A high-voltage fuse link is filled with quartz sand through a hole in one end cap. We need the part that closes this hole for good.

- The cap is silver-plated copper sheet, 1 mm thick. Its end face has a round recess, 33 mm across and 5 mm deep, with a 28 mm hole in the floor.
- The recess has a 1.5 mm radius between wall and floor, and a 2.5 mm radius at its mouth.
- Nothing may stand proud of the end face.
- It goes in from outside, after the sand has been shaken tight. Grains measure 0.2 to 0.5 mm.
- It must keep sand in and damp air out for twenty years in indoor switchgear.
- When the fuse breaks a fault, the pressure inside pushes on it, and nothing may vent. A type test will prove this.
- Volume: 20,000 a year.

A flat disc would find only a 1 mm ledge between the hole and the recess's corner radius. I chose a shallow cup instead, so that solder can hold it at the wall as well as at the floor. It is drawn from 0.8 mm copper and silver-plated. Copper takes solder well and expands with the copper cap.

The cup is 32.9 mm across, which leaves 0.05 mm a side: a narrow solder gap, and too small for a grain of sand. At 4.5 mm high, its rim stays 0.5 mm below the end face. There the recess's rounded mouth leaves an open wedge round the rim, which takes solder.

The outer corner has a 2.3 mm radius. It clears the recess's 1.5 mm corner, so the cup goes down until floor meets floor. The price: the floors touch over only 0.15 mm round the hole, and the straight walls face each other over only 0.2 mm. The joint's strength under fault pressure therefore has to be tested.

The model, in build123d:

```python
"""Fill plug. A cup that is soldered in the recess, floor on floor and wall in wall."""

from build123d import *

NECK_R = 1.5
RECESS_D = 33
SOLDER_GAP = 0.05
PLUG_T, PLUG_H = 0.8, 4.5


def sheet_section(outline, thickness):
    """Section of formed sheet. outline: (x, z, corner radius) along its underside, from the axis to the rim."""
    with BuildSketch(Plane.XZ) as section:
        with BuildLine():
            FilletPolyline([p[:2] for p in outline], radius=[p[2] for p in outline[1:-1]])
            offset(amount=thickness, side=Side.LEFT)
        make_face()
    return section.sketch


def plug_outline():
    wall = RECESS_D / 2 - SOLDER_GAP
    return [(0, 0, 0), (wall, 0, NECK_R + PLUG_T), (wall, PLUG_H, 0)]


outline = plug_outline()
thickness = PLUG_T

with BuildPart() as shell:
    revolve(sheet_section(outline, thickness), axis=Axis.Z)

result = shell.part
```
